Each arm joint of a wall lamp has two facing zinc cups, 36 mm across, and this part between them supplies the friction that holds the arm up. It must also centre the cups, keep their lips 0.6 mm apart and carry the earth connection across. The cups' seats will be cast to suit it: they may go 2 mm deep from the seam, must leave 1.5 mm of wall outside, and have stops moving inside, up to 27.7 mm diameter. A finger-set nut clamps the joint with 730 N at the shoulder, which must hold 4.9 N·m, and 225 N at the elbow, which must hold 1.5 N·m. Reckon with a friction coefficient of 0.15 in contact grease. The joint must not jam. 8,000 a year.

A flat ring at this radius would give only 0.15 x 730 x 15.85 mm = 1.7 N·m, so the ring is a double cone. At 20° to the axis the grip grows by 1/sin 20°, to 5.1 N·m at the shoulder and 1.56 N·m at the elbow. The friction angle is 8.5°, so a 20° cone still lets go freely.

The two cones also centre the cups. A cylindrical band 0.3 mm high between them lies in the gap between the lips.

Brass C360 turns easily to both cones and conducts the earth current. The bore is 28.4 mm, 0.35 mm clear of the moving stops all round, and the height of 3.2 mm keeps the ring off the seats' floors. Its section of 5.5 mm² carries about 117 MPa of hoop compression at 730 N.

It is turned from tube, with bore and both cones in one chucking so that they run true, then tumbled. It stays unplated.

The part in CadQuery (millimetres):

```python
"""Friction ring."""

from math import radians, tan
import cadquery as cq

SEAM = 0.6  # between the lips of two cups
RING_D = 32.4
RING_BORE = 28.4
RING_T = 3.2
RING_CONE = 20
LIP = SEAM / 2

bore, half, cone = RING_BORE / 2, RING_T / 2, tan(radians(RING_CONE))
wedge = (
    cq.Workplane("XZ")
    .polyline([
        (bore, -half),
        *[(RING_D / 2 - abs(z) * cone, z) for z in (-half, -LIP / 2, LIP / 2, half)],
        (bore, half),
    ])
    .close()
    .revolve(360, (0, 0, 0), (0, 1, 0))
)

result = wedge
```
